- Sliding tommy bar that turns a vise's screw by hand; each vise has two.
- Screw heads: 10 and 11.5 mm across, each with a 4 mm cross hole. The bar must slide through by hand, ends included.
- End caps, one pressed on each end: plastic, 10 mm long, bore 3.4 mm and 8 mm deep. A small inner bead, 3.25 mm across, sits 2 mm from the mouth. The caps stop the bar in the hole and must not pull off.
- Length over the caps: 70 mm at most, set by the shipping box.
- Load: 30 N of finger force on one cap, with the bar slid fully to that side. It should give about 1.2 N m at the screw.
- Damp hands; must not rust.
- Very low cost.
- 200,000 a year.

For 1.2 N m from 30 N, the finger has to push about 40 mm from the screw's axis. A 56 mm bar measures 60 mm over its caps and, slid to one end, puts the cap's middle 39 to 40 mm out.

It is cut from drawn C45 wire at its stock diameter of 3.5 mm, which slides freely in the 4 mm hole. The worst section is at the mouth of the 10 mm head: 30 N x 35 mm = 1.05 N m, or about 250 MPa, roughly half of what drawn C45 bears.

Each end has a 0.4 mm chamfer to lead into the cap. A groove 3.1 mm across, 6 mm from the end, takes the cap's bead. A second groove of the same size lies 8.6 mm from the end, just outside the cap's mouth. Both are rolled together with a knurl for the press fit, so nothing is turned. Barrel nickel plating keeps off rust.

The part in OpenSCAD (millimetres):

```openscad
// Handle bar.

$fn = 96;

BAR_D = 3.5;
BAR_L = 56;
BAR_CHAMFER = 0.4;
// a rolled groove, so far from each end
RING_AT = 8.6;
RING_W = 0.7;
RING_D = 3.1;
BEAD_AT = 6;

// The middles of the grooves along a bar.
function ring_places() =
    [for (side = [-1, 1], at = [BEAD_AT, RING_AT]) side * (BAR_L / 2 - at)];

module bar() {
    hull() {
        cylinder(h = BAR_L, d = BAR_D - 2 * BAR_CHAMFER, center = true);
        cylinder(h = BAR_L - 2 * BAR_CHAMFER, d = BAR_D, center = true);
    }
}

module grooves() {
    for (z = ring_places())
        translate([0, 0, z])
            rotate_extrude()
                translate([(RING_D + BAR_D) / 2, 0])
                    square([BAR_D, RING_W], center = true);
}

difference() {
    bar();
    grooves();
}
```
